A fingertip slides a small pad to switch a wrist-worn controller on. The pad comes out through a slot in the wall, and drips must not follow it in.

- The slot measures 8.5 × 4.3 with 0.5 mm corners, in a flat wall of sealed nylon.
- Behind the wall the pad carries a flat skirt, 12.5 × 7.3, whose face lies 1.0 mm from the wall.
- The pad travels 2 mm along the slot, 1 mm each way from the middle.
- The seal belongs in that 1.0 mm space. It must stay put when the skirt moves and add little drag, since the switch behind is a light one.
- Target IP22, 100 a year.

Since the skirt slides and the wall does not, the seal is fixed to the wall. It is a frame of silicone sponge with a self-adhesive back, stuck round the slot from inside and greased on the face that the skirt rubs.

Sponge 1.5 thick is squeezed by a third in the 1.0 mm space: enough to touch all round, with far less drag than solid rubber.

The opening is the slot's own size, so the pad never meets the foam. The frame is 1.5 wide along its sides and 1 wide at its ends, 10.5 × 7.3 outside, level with the skirt's long edges. At the end of its travel the skirt still reaches 6.25 − 1 = 5.25 mm from the slot's middle on the trailing side, while the opening ends at 4.25. So 1 mm of foam stays covered at the worst place.

The ends are narrower than the sides because of that travel. If they were 1.5 wide too, they would lie at 5.75, so on the trailing side 0.5 mm of foam would come out from under the skirt and spring up, and the skirt's edge would catch it on the way back, which adds drag and can peel the frame. At 1 mm wide they lie at 5.25, level with the skirt's edge when it has gone farthest.

The model, in CadQuery:

```python
"""Switch seal. Closed-cell silicone sponge, drawn at its free thickness. It is stuck round the slot on the inside of the wall and greased; the pad's skirt squeezes it by a third."""

import cadquery as cq

SLOT_LEAD_IN = 0.5
FOAM_T = 1.5
SWITCH_TRAVEL = 2
THUMB_PAD = (6, 3.8)
PAD_PLAY = 0.25
SEAL_W = 1.5
SKIRT_LAP = 1  # what the skirt still covers beyond the slot's end at full travel; the frame's ends are no wider, or its edge would catch them
PAD_SLOT = (THUMB_PAD[0] + SWITCH_TRAVEL + 2 * PAD_PLAY, THUMB_PAD[1] + 2 * PAD_PLAY)

slot = cq.Workplane("XY").rect(*PAD_SLOT).extrude(FOAM_T).edges("|Z").fillet(SLOT_LEAD_IN)

seal = (
    cq.Workplane("XY")
    .rect(PAD_SLOT[0] + 2 * SKIRT_LAP, PAD_SLOT[1] + 2 * SEAL_W)
    .extrude(FOAM_T)
    .edges("|Z")
    .fillet(SLOT_LEAD_IN + SEAL_W)
    .cut(slot)
)

result = seal
```
